Job: cover the fixed wiring in a cable tray, and grip the fixed end of a moving cable band. x is from mid-travel, y from the stage's centreline, z from the granite.

The tray's floor is at z 2 and its walls leave y −96 to −59. Four standoffs, 4.2 mm across with M3 threads, end at z 16.5, at x −62.5 and −12.5, y −91 and −64. An M2.5 cap head stands in from the wall at x −90, z 6.5, as far as y −61.5.

Wires come in from an end plate at x −126.5. The band is centred on y −77.5 and 22 mm wide; its cables are 3.6 mm thick and its air hose 4 mm. It must be held near x 0 and be free beyond x 4. The carriage's cable box passes at z 44. The cover comes off whenever the band is renewed. Quantity: 300 a year.

The grip decides the form. A rib 8 mm long ends the cover at x 4, with a notch 22.4 mm wide whose roof is 3.4 mm above the tray's floor. It squeezes the cables by 0.2 mm and the hose by 0.6 mm, enough to hold them without closing the hose.

A solid rib and thin walls in one piece are simplest to mill from 6061-T6, then anodise. The roof is 2 mm thick and the walls 1.5 mm, with 5.5 mm inside corners for a stout cutter.

The roof rests on the standoffs, and the lower edge stays 1 mm above the floor, so the screws pull on the roof's seat and not on the walls. The end towards the plate is open for the wires. A notch 8 mm wide clears the cap head. Four 3.4 mm holes take the screws from above, so the cover lifts and then slides out sideways under the cable box.

CAD program (build123d, mm):

```python
"""Tray cover."""

from build123d import *

WIDTH = 155
CLEAR = {2: 2.4, 2.5: 2.9, 3: 3.4, 4: 4.5, 5: 5.5}


def row(count, pitch, middle=0):
    return [middle + pitch * (i - (count - 1) / 2) for i in range(count)]


def grid(us, vs):
    return [(u, v) for u in us for v in vs]


def rect(u0, u1, v0, v1, r=0):
    """An outline is a list of corners (u, v, radius)."""
    (u0, u1), (v0, v1) = sorted((u0, u1)), sorted((v0, v1))
    return [(u0, v0, r), (u1, v0, r), (u1, v1, r), (u0, v1, r)]


def centred(length, width, u=0, v=0, r=0):
    return rect(u - length / 2, u + length / 2, v - width / 2, v + width / 2, r)


OPEN = 8  # how far the outline of an open cut runs past its piece
SEAM = 0.3  # gap between covers
GUIDE_L = 253
BASE_W = 115
SIDE = BASE_W / 2
CABLE_SIDE = SIDE - WIDTH
LIFT = 0.5
TRAY_T = 1.5
TRAY_Z = LIFT + TRAY_T
TRAY_LIP, LIP_SCREWS = 10.5, grid(row(3, 100, 10), [6.5])  # the inner flange is screwed to the base with a ball-end key
LOOP_Y = (CABLE_SIDE - SIDE) / 2
COVER_END, COVER_W, COVER_Z, COVER_WALL, COVER_ROOF, COVER_CHAMFER = 4, 36, TRAY_Z + 1, 1.5, 2, 1.5
STANDOFF_L = 16
STANDOFFS = grid((-62.5, -12.5), row(2, 27, LOOP_Y))
COVER_TOP = LIFT + STANDOFF_L + COVER_ROOF
CLAMP_L = 8  # ribs that clamp the loop
HOSE_D = 4
CABLE_D, CLAMP_GAP = 3.6, 3.4
BAND_W = HOSE_D + 5 * CABLE_D
COVER_PLAN = rect(SEAM - GUIDE_L / 2, COVER_END, *row(2, COVER_W, LOOP_Y))
COVER_ROOM = rect(-GUIDE_L / 2 - OPEN, COVER_END - CLAMP_L, *row(2, COVER_W - 2 * COVER_WALL, LOOP_Y), 5.5)
COVER_NOTCH = centred(8, OPEN, LIP_SCREWS[0][0], LOOP_Y + COVER_W / 2)  # over a screw head


def clamp_notch(end):
    """Outline of the notch for the band, in a rib that ends at x = end."""
    return centred(CLAMP_L + OPEN, BAND_W + 0.4, end - CLAMP_L / 2, LOOP_Y)


FACING = {"+Z": (0, 0, 0), "-Z": (180, 0, 0), "+X": (0, 90, 0), "-X": (0, -90, 0), "-Y": (90, 0, 0)}
DOWN = (Align.CENTER, Align.CENTER, Align.MAX)


def point(axis, level, u, v):
    return {"X": (level, u, v), "Y": (u, level, v), "Z": (u, v, level)}[axis[-1]]


def on(face, level, places):
    """Places on a face, with z pointing out of it."""
    return [Location(point(face, level, u, v), FACING[face]) for u, v in places]


def pad(outline, axis, start, end, mode=Mode.ADD):
    """Sketches an outline and extrudes it between two levels."""
    plane = {"X": Plane.YZ.offset(start), "Y": Plane.XZ.offset(-start), "Z": Plane.XY.offset(start)}[axis]
    with BuildSketch(plane, mode=Mode.PRIVATE) as sketch:
        Polygon(*[corner[:2] for corner in outline], align=None)
        for u, v, r in outline:
            if r:
                fillet(sketch.vertices().sort_by_distance((u, v, 0))[0], r)
    extrude(sketch.sketch, end - start, dir=point(axis, 1, 0, 0), mode=mode)


def cut(outline, axis, start, end):
    pad(outline, axis, start, end, Mode.SUBTRACT)


def drill(places, d, depth):
    with Locations(*places):
        Cylinder(d / 2, depth, align=DOWN, mode=Mode.SUBTRACT)


with BuildPart() as cover:
    pad(COVER_PLAN, "Z", COVER_Z, COVER_TOP)
    chamfer(cover.edges().filter_by(Axis.X).group_by(Axis.Z)[-1], COVER_CHAMFER)
    cut(COVER_ROOM, "Z", COVER_Z, COVER_TOP - COVER_ROOF)
    cut(clamp_notch(COVER_END), "Z", COVER_Z, TRAY_Z + CLAMP_GAP)
    cut(COVER_NOTCH, "Z", COVER_Z, TRAY_LIP)
    drill(on("+Z", COVER_TOP, STANDOFFS), CLEAR[3], COVER_ROOF)

result = cover.part
```
